The cargo box of a delivery robot is 720 mm long but stands on a neck only 320 mm long, so a pair of supports must carry its floor out past the neck. Lengthwise from the robot's middle, front negative, the neck reaches from -140 to 180 mm and offers M6 nuts at -100 and 140 in flanges 25 mm wide; screws come down through box floor and support into them. The floor is also screwed down with M6 at ±250, and a camera arm hangs below from M5 screws at -332 and -275. Flanges under the box leave 710 mm of length. Take as worst case the whole 25 kg payload at the front end, shared by the pair.

Half of 25 kg is 123 N. I make the support a plain bar 690 mm long, which ends 345 mm forward, so the load hangs 205 mm in front of the neck and bends the bar with 25 N m.

A flat bar of 6061-T6, 25.4 x 12.7 mm, has a section modulus of 25.4 x 12.7² / 6 = 683 mm³. That gives 37 MPa, or at most 50 MPa at a screw hole, a small part of what the alloy bears. The width also suits the neck's 25 mm flange.

Standard bar only has to be sawn, drilled and tapped. A folded channel would be lighter, but would need nuts fixed in it for the floor and the camera arm; 12.7 mm of solid metal takes their threads directly. The two holes over the neck are 6.6 mm clearance holes, because those screws go through into the neck's nuts. The M6 holes at ±250 and the two M5 holes at the front are tapped.

CAD program (build123d, mm):

```python
"""Carrier rail."""

from build123d import *

CLEAR = {3: 3.4, 4: 4.5, 5: 5.5, 6: 6.6, 8: 9}  # clearance holes, ISO 273 medium
NECK_X = 20
RAIL_L = 690
RAIL_W = 25.4
RAIL_T = 12.7
RAIL_NECK_X, RAIL_BOX_X = (NECK_X - 120, NECK_X + 120), (-250, 250)
CAMERA_FIX_X = (-332, -275)
UP = (Align.CENTER, Align.CENTER, Align.MIN)


def bores(places, d, z=0, depth=2000):
    """Upright holes in the part in hand, centred on the height z."""
    with Locations(*[(x, y, z) for x, y in places]):
        Cylinder(d / 2, depth, mode=Mode.SUBTRACT)


with BuildPart() as rail:
    Box(RAIL_L, RAIL_W, RAIL_T, align=UP)
    bores([(x, 0) for x in RAIL_NECK_X], CLEAR[6])
    bores([(x, 0) for x in RAIL_BOX_X], 6)
    bores([(x, 0) for x in CAMERA_FIX_X], 5)

result = rail.part
```
